One large idler gear in a robot's lift hangs beneath a 15 mm aluminium plate. You're designing the fixed stub axle it turns on; 300 a year.

Heights are from the plate's underside, down being negative. The plate has a 16 mm reamed hole. From above, an M8x16 screw with a washer 21 across and 4 thick will pull the axle up. The gear runs on two 6003 bearings (17 × 35 × 10) stacked from -6 to -26; their outer rings are pressed into the gear, so the inner rings slide onto you. A standard 17 mm shaft circlip holds them from below. The gear's hub comes up to -3, with a 30 mm bore there, and it must not rub. The teeth push sideways with about 500 N at -13. It runs in grease, in a closed chamber.

The axle is a short stepped bar, so it is turned, in 42CrMo4. Bending at the plate is 500 N × 13 mm = 6.5 N m, or 17 MPa in the 16 mm spigot with its M8 hole, so strength has a wide margin.

The spigot is 15.97 across and 14 long. It stops 1 mm short of the plate's top, so the washer clamps the plate and not the spigot's end. A 32 mm flange seats against the underside. It is only 2.5 thick because the gear's hub comes up to -3, which leaves 0.5 free.

Below it a 22 mm collar goes down to -6. It passes through the hub's 30 mm bore and touches only the upper bearing's inner ring. The seat is 16.99, a sliding fit, with the circlip groove directly under the second bearing and 4 mm of shaft beyond that bearing.

The spigot is turned first and then holds the piece for the bearing seat, so the two run true.

CAD program (build123d, mm):

```python
"""Gear axle."""

from build123d import *

LIFT_Z = 112
LIFT_T = 15
B6003 = (17, 35, 10)
AXLE_BEARING_Z, AXLE_SPIGOT_D, AXLE_THREAD = 71, 16, (8, 16)
AXLE_SEAT = AXLE_BEARING_Z - LIFT_Z + LIFT_T
AXLE_GROOVE = (16.2, AXLE_SEAT - 1.1, AXLE_SEAT)
PITCH = {3: 0.5, 4: 0.7, 5: 0.8, 6: 1, 8: 1.25, 10: 1.5}
CORE = {3: 2.5, 4: 3.3, 5: 4.2, 6: 5, 8: 6.8, 10: 8.5}
SLIP = 0.03
SLIDE = 0.01  # taken off the 17 mm bearing seat, so that the inner rings, which stand still, slide on (g6)
LEAD_IN = 0.5
HIGH = (Align.CENTER, Align.CENTER, Align.MAX)


def half_section(*points):
    """The (diameter, z) outline of a round piece, ready to revolve about z."""
    with BuildSketch(Plane.XZ) as section:
        Polygon(*[(d / 2, z) for d, z in points], align=None)
    return section.sketch


def ring_groove(floor, z0, z1, seat_d):
    return half_section((seat_d, z0), (floor, z0), (floor, z1), (seat_d, z1))


def blind_thread(d, depth):
    """A tapped hole at the current locations, drilled three pitches deeper."""
    Cylinder(d / 2, depth, align=HIGH, mode=Mode.SUBTRACT)
    Cylinder(CORE[d] / 2, depth + 3 * PITCH[d], align=HIGH, mode=Mode.SUBTRACT)


def gear_axle_profile():
    """(diameter, z) from the bottom up; z = 0 is the underside of the lift base."""
    low, shoulder, d, c = AXLE_SEAT - 4, AXLE_SEAT + 2 * B6003[2], AXLE_SPIGOT_D - SLIP, LEAD_IN
    return [(B6003[0] - 2 * c, low), (B6003[0] - SLIDE, low + c), (B6003[0] - SLIDE, shoulder), (22, shoulder), (22, -2.5), (32, -2.5), (32, 0),
            (d, 0), (d, LIFT_T - 1 - c), (d - 2 * c, LIFT_T - 1)]


profile = gear_axle_profile()
with BuildPart() as axle:
    revolve(half_section((0, profile[0][1]), *profile, (0, profile[-1][1])), Axis.Z)
    revolve(ring_groove(*AXLE_GROOVE, B6003[0] - SLIDE), Axis.Z, mode=Mode.SUBTRACT)
    with Locations((0, 0, profile[-1][1])):
        blind_thread(*AXLE_THREAD)

result = axle.part
```
